One side of a robot's wrist turns on this piece, and the wrist's cables go through it.

- Datum: the outer face of the forearm's cheek, on the wrist axis; depths run inward.
- The cheek is aluminium, 8 mm thick, with a 33 mm bore.
- The bearing, 30 x 42 x 7 mm, lies from 9 to 16 mm deep, in the wrist. Its inner ring can be backed during fitting.
- A shim ring goes between pivot and bearing, in a gap of nominally 0.3 mm. It is picked 0.15 mm thicker than the measured gap, so that it spreads the fork's cheeks and presses the inner ring inward with about 100 N.
- Eight thin wires and cables pass along the axis and twist by ±120°.
- A 12 mm stop pin sits flush in the cheek, 29 mm from the axis. It must not be able to come out.
- Cables cross 5 mm above the outer face.
- The bearing takes 950 N across. 400 a year.

The cables want the largest hole that the bearing allows. A 25 mm bore leaves a wall of 2.5 mm under the 30 mm journal. The 950 N act 4.5 mm beyond the cheek, which bends that tube by only about 3 MPa, so the hole costs nothing in strength.

The pivot is turned from C45 tube. A 32.97 mm pilot fills the cheek's bore and ends 8.7 mm deep; its step presses on the shim, and the shim on the inner ring. The journal is ground to 30.01 mm, a light press fit, since the ring can be backed here.

Outside, a flange 49 mm across and 2 mm thick takes four M3 button screws on a 42 mm circle. With their heads it stands under 4 mm high, below the crossing cables. Its rim laps 1.5 mm over the stop pin and keeps it in.

A 4 mm chamfer at the outer mouth and 1.5 mm at the inner one keep sharp edges off the twisting wires.

CAD program (FreeCAD, mm):

```python
"""Wrist pivot."""

import math
import FreeCAD as App
import Part
from FreeCAD import Vector


def polar(radius, angle):
    return radius * math.cos(math.radians(angle)), radius * math.sin(math.radians(angle))


def circle_of(pcd, count, first=0):
    return tuple(polar(pcd / 2, first + 360 * k / count) for k in range(count))


CLEARANCE = {3: 3.4, 4: 4.5, 5: 5.5, 6: 6.6, 8: 9}

LEAD_IN = 0.5
JOURNAL_TIGHT = 0.01
BEARING_WIDTH = 7
BODY_HALF = 43
PIVOT_BEARING = (30, 42, BEARING_WIDTH)
PIVOT_SEAT_D, PIVOT_BORE, PIVOT_FLANGE_D, PIVOT_FLANGE, PIVOT_SHIM = 33, 25, 49, 2, 0.3
PIVOT_SCREWS = circle_of(42, 4, 45)
WRIST_HALF = 34


def cleared(shape, spots, size, grip):
    """Clearance holes."""
    return shape.cut([Part.makeCylinder(CLEARANCE[size] / 2, grip, Vector(x, y, 0)) for x, y in spots])


def turned(profile):
    """Revolves corners (radius, height) or (radius, height, chamfer) about the Z axis."""
    points = [Vector(r, 0, z) for r, z in chamfered(profile)]
    half = Part.Face(Part.makePolygon(points + points[:1]))
    return half.revolve(Vector(0, 0, 0), Vector(0, 0, 1), 360)


def chamfered(profile):
    points = []
    for before, corner, after in zip([profile[-1], *profile], profile, [*profile[1:], profile[0]]):
        if len(corner) == 2:
            points.append(corner)
            continue
        for other in (before, after):
            share = corner[2] / math.dist(corner[:2], other[:2])
            points.append((corner[0] + share * (other[0] - corner[0]), corner[1] + share * (other[1] - corner[1])))
    return points


SLIP = 0.03


def pivot_profile():
    """On the cheek's outer face"""
    tip, step = WRIST_HALF - BEARING_WIDTH - BODY_HALF, WRIST_HALF + PIVOT_SHIM - BODY_HALF
    pilot, journal = (PIVOT_SEAT_D - SLIP) / 2, (PIVOT_BEARING[0] + JOURNAL_TIGHT) / 2
    return [(PIVOT_BORE / 2, PIVOT_FLANGE, 4), (PIVOT_FLANGE_D / 2, PIVOT_FLANGE, LEAD_IN), (PIVOT_FLANGE_D / 2, 0), (pilot, 0), (pilot, step, 0.3), (journal, step),
            (journal, tip, LEAD_IN), (PIVOT_BORE / 2, tip, 1.5)]


pivot = turned(pivot_profile())
pivot = cleared(pivot, PIVOT_SCREWS, 3, PIVOT_FLANGE)

result = pivot
Part.show(result)
```
